- Supports and seals a cross shaft where it leaves a robot's hull, just inboard of a wheel.
- Datum: the flat seat on the hull's side, distances outboard.
- Hull: a 30 mm bore, with four tapped M3 holes on a 38 mm circle around it.
- Shaft: 12 mm, in a flanged plain bush 14 mm outside and 9 mm long. The 1 mm flange has its inboard face at -7.5 mm, where a buffer pushes outward when the shaft's far end is struck.
- Shaft seal: 12 x 22 x 5 mm, facing the water.
- Wheel: its hub forms a cup 47 mm inside from 2 mm outward. Its core starts at 8.5 mm.
- Load: a 3.6 kN landing on the wheel puts 4.3 kN across the bush.
- IP67, with mud and grit outside.
- 200 a year.

Bush and seal must share one axis with the hull's bore, so a single turned piece lines up all three. Spigot and bush seat are cut in one chucking.

The spigot is 29.95 mm across and reaches 6.5 mm into the hull, where its end backs the bush's flange. A groove 2 mm wide and 27.6 mm in diameter takes an O-ring against the bore.

The flange is 44 mm across and 3 mm thick, which clears the wheel's cup by 1.5 mm all round. Four M3 screws through it hold the housing against outward blows.

Outside the flange, a 27 mm nose leaves 2.5 mm of wall round the 22 mm seal seat. It ends at 7.5 mm, 1 mm short of the wheel's core.

The landing presses the bush with 4,300 / (12 x 9) = 40 MPa. 6061-T6 backs that easily, turns quickly, and is anodised against water.

CAD program (build123d, mm):

```python
"""Flipper housing. z points outboard from the spigot's inner end, 6.5 mm inboard of the hull's seat.

Sizes ending in _Y count from the robot's middle, which puts the seat at 73.
"""

import math
from build123d import *

CLEAR = {2: 2.4, 2.5: 2.9, 3: 3.4, 4: 4.5}  # clearance holes, ISO 273
LEAD_IN = 0.4
PAD_Y = 73
SPIGOT_D = 30
FLANGE_D = 44
FLANGE_T = 3
FLANGE_CIRCLE = 38
HOUSING_D = 27
SHAFT_BUSH = (12, 14, 9, 20)
BUSH_FLANGE_T = 1
ORING_GROOVE_D = 27.6
ORING_GROOVE_W = 2
SHAFT_BUSH_Y = 65.5
SHAFT_SEAL, SHAFT_SEAL_Y = (12, 22, 5), 75
FLIPPER_HOUSING_Y = SHAFT_BUSH_Y + BUSH_FLANGE_T


def polar(r, angle):
    return r * math.cos(math.radians(angle)), r * math.sin(math.radians(angle))


def circle_of(d, count, start=0):
    return [polar(d / 2, start + 360 * k / count) for k in range(count)]


FLANGE_SCREWS = circle_of(FLANGE_CIRCLE, 4, 45)


def half_section(outside, inside=None, grooves=()):
    """Half the section of a turned piece: (diameter, z) along its outside and its bore, less grooves (d0, d1, z0, z1)."""
    inside = inside or [(0, outside[0][1]), (0, outside[-1][1])]
    with BuildSketch(Plane.XZ) as sketch:
        Polygon(*[(d / 2, z) for d, z in outside + inside[::-1]], align=None)
        for d0, d1, z0, z1 in grooves:
            with Locations(((d0 + d1) / 4, (z0 + z1) / 2)):
                Rectangle(abs(d1 - d0) / 2, z1 - z0, mode=Mode.SUBTRACT)
    return sketch.sketch


def barrel(d, z0, z1, c0=LEAD_IN, c1=LEAD_IN):
    """One diameter of a turned outline, with a chamfer at either end; negative chamfers open a bore."""
    start = [(d - 2 * c0, z0), (d, z0 + abs(c0))] if c0 else [(d, z0)]
    return start + ([(d, z1 - abs(c1)), (d - 2 * c1, z1)] if c1 else [(d, z1)])


def housing_outside(start, end):
    flange = PAD_Y - start
    return barrel(SPIGOT_D - 0.05, 0, flange, c1=0) + barrel(FLANGE_D, flange, flange + FLANGE_T, 0) + barrel(HOUSING_D, flange + FLANGE_T, end - start, 0)


ORING_Y = PAD_Y - 3.5
oring_groove = lambda start: (ORING_GROOVE_D, SPIGOT_D + 1, ORING_Y - start - ORING_GROOVE_W / 2, ORING_Y - start + ORING_GROOVE_W / 2)
SHAFT_SEAL_Z = SHAFT_SEAL_Y - FLIPPER_HOUSING_Y
FLIPPER_HOUSING = dict(outside=housing_outside(FLIPPER_HOUSING_Y, SHAFT_SEAL_Y + SHAFT_SEAL[2] + 0.5),
                       inside=barrel(SHAFT_BUSH[1], 0, SHAFT_SEAL_Z, -LEAD_IN, 0) + barrel(SHAFT_SEAL[1], SHAFT_SEAL_Z, SHAFT_SEAL_Z + SHAFT_SEAL[2] + 0.5, 0, -LEAD_IN),
                       grooves=[oring_groove(FLIPPER_HOUSING_Y)])
profile = FLIPPER_HOUSING
start = FLIPPER_HOUSING_Y

with BuildPart() as housing:
    revolve(half_section(**profile), Axis.Z)
    with Locations(*[(x, y, PAD_Y + FLANGE_T - start) for x, y in FLANGE_SCREWS]):
        Hole(CLEAR[3] / 2, FLANGE_T)

result = housing.part
```
